Mist leaves a round PVC hub through plain pipe nozzles. Each nozzle needs a piece that joins it firmly to the hub and keeps it on the hole's axis.

- Hub hole: 30.2 mm across, slanting 15 degrees upward, ending in the 118 degree cone of a drill. A 21 mm passage runs on from the cone's middle into the hub.
- Along the axis, the hub's outer face is about 12 mm from where that passage begins.
- Nozzle: PVC pipe, 25 mm outside and 21 mm bore, 157 mm long, about 32 g. People will knock against it.
- Condensate must run back into the hub without collecting.
- The joints are permanent.
- 800 a year.

Only about 12 mm of hole is available, too little to hold a 157 mm pipe by itself. The sleeve fills the hole with its 30 mm outside and stands out beyond the hub. Its length is 34 mm, so that the nozzle can sit 24 mm deep in it.

The inner end is coned to the drill's 118 degrees. It stops on the hole's own cone, which sets the depth without a separately cut shoulder.

The nozzle's socket is 25.2 mm wide with a small lead-in, leaving a 2.4 mm wall. Behind it the bore is 21 mm, equal to both nozzle and passage, so condensate meets no step on its way down.

PVC glues to hub and nozzle alike, with 0.1 mm of gap all round. The sleeve is turned from bar, parted off, then coned.

The model, in CadQuery:

```python
"""Nozzle sleeve."""

import cadquery as cq

SLEEVE_D = 30
SLEEVE_L = 34
SLEEVE_SOCKET = 24
NOZZLE_D = 25
NOZZLE_WALL = 2
NOZZLE_BORE = NOZZLE_D - 2 * NOZZLE_WALL


def spun(*outline):
    """A round piece from half its section, as (radius, z)."""
    return cq.Workplane("XZ").polyline(outline).close().revolve(360, (0, 0, 0), (0, 1, 0))


SLEEVE_CONE = 0.3 * (SLEEVE_D - NOZZLE_BORE)  # a sleeve stops on the cone that the drill leaves in the hub
SLEEVE_OUTLINE = [(NOZZLE_BORE / 2, 0), (SLEEVE_D / 2, SLEEVE_CONE), (SLEEVE_D / 2, SLEEVE_L)]
SLEEVE_INSIDE = [
    (NOZZLE_D / 2 + 0.7, SLEEVE_L),
    (NOZZLE_D / 2 + 0.1, SLEEVE_L - 1),
    (NOZZLE_D / 2 + 0.1, SLEEVE_L - SLEEVE_SOCKET),
    (NOZZLE_BORE / 2, SLEEVE_L - SLEEVE_SOCKET),
]

sleeve = spun(*SLEEVE_OUTLINE, *SLEEVE_INSIDE)

result = sleeve
```
